Between a mower's cutter motor and its plastic cutting disc we need a hub, 20,000 a year.

Take the disc's top face as zero, upward positive. The motor's shaft has a 12 mm journal that ends in a shoulder at 10. Below it the shaft is 8 mm with a flat that leaves 7 mm, and ends at 0.5 with an M4 thread. One M4 screw with a 12 mm washer pulls the hub up against the shoulder from below. The disc is 3 mm thick and flat out to 22 mm radius, with a 14 mm hole in its middle. Three M4 × 8 screws come up through 4.5 mm holes in it on a 29 mm circle.

Fixed screw heads hang down to 7.8 above the disc, from 15 mm radius outward. Speed is 2,800 rpm, torque 0.6 N·m at peak, with sudden shocks when a blade hits a stone. The disc must run true. It works in wet grass.

The disc runs true only if the hub is square to the shaft, so the hub seats on the shoulder and not on the flat. A neck of 16 mm reaches up to it at 10. It leaves a wall of nearly 4 mm round the 8.08 mm bore, and the flat drives over 9.5 mm.

The disc bears on a flange of 40 mm, as wide as its flat middle allows with 2 mm to spare. The flange is 5 mm thick: the M4 × 8 screws, less the 3 mm disc, get all of it as thread, about seven turns. It also passes 2.8 mm under the fixed screw heads.

The three screws can't centre the disc: its 4.5 mm holes alone would let it sit 0.25 mm off the hub's axis, and it wouldn't run true. So a spigot of 13.9 mm under the flange, 1.5 mm deep, enters the disc's 14 mm hole and leaves 0.05 mm all round. The washer bears on the spigot, and an M4 × 8 screw still gets 5 mm of thread in the shaft.

With its two levels and a D bore the part suits powder pressing, which makes the flat without broaching. A spigot as low as 1.5 mm can be formed in the face of a punch. Its side slopes by 5 degrees, so that the punch comes free, and it has its full 13.9 mm at the flange. The three screw holes are then drilled and tapped. Sintered stainless steel stands wet grass.

The model, in CadQuery:

```python
"""Disc hub. z = 0 lies on the disc; the neck stops on the shaft's shoulder, and a spigot centres the disc."""

import math

import cadquery as cq

HUB_PLAY = 0.08
MOTOR_SHAFT = 8
MOTOR_FLAT = 7
DISC_HUB_D = 40
DISC_HUB_T = 5
DISC_PCD = 29
NECK_D = 16
NECK_Z = 10
SPIGOT_D = 13.9  # at the flange; the disc's hole is 14
SPIGOT_H = 1.5
SPIGOT_SLOPE = 0.13  # narrower by this at its foot, all round: 5 degrees, to free the punch


def d_shape(d, flat, z0, z1):
    """A round with one flat toward +x."""
    x = flat - d / 2
    y = math.sqrt((d / 2) ** 2 - x**2)
    return (
        cq.Workplane("XY", origin=(0, 0, z0))
        .moveTo(x, y)
        .threePointArc((-d / 2, 0), (x, -y))
        .close()
        .extrude(z1 - z0)
    )


hub = (
    cq.Workplane("XZ")
    .polyline([
        (0, -SPIGOT_H),
        (SPIGOT_D / 2 - SPIGOT_SLOPE, -SPIGOT_H),
        (SPIGOT_D / 2, 0),
        (DISC_HUB_D / 2, 0),
        (DISC_HUB_D / 2, DISC_HUB_T),
        (NECK_D / 2, DISC_HUB_T),
        (NECK_D / 2, NECK_Z),
        (0, NECK_Z),
    ])
    .close()
    .revolve(360, (0, 0), (0, 1))
    .cut(d_shape(MOTOR_SHAFT + HUB_PLAY, MOTOR_FLAT + HUB_PLAY, -SPIGOT_H - 1, 3 * DISC_HUB_T))
)
screw_holes = (
    cq.Workplane("XY")
    .polarArray(DISC_PCD / 2, 0, 360, 3)
    .circle(2)
    .extrude(DISC_HUB_T + 1, both=True)
)

result = hub.cut(screw_holes)
```
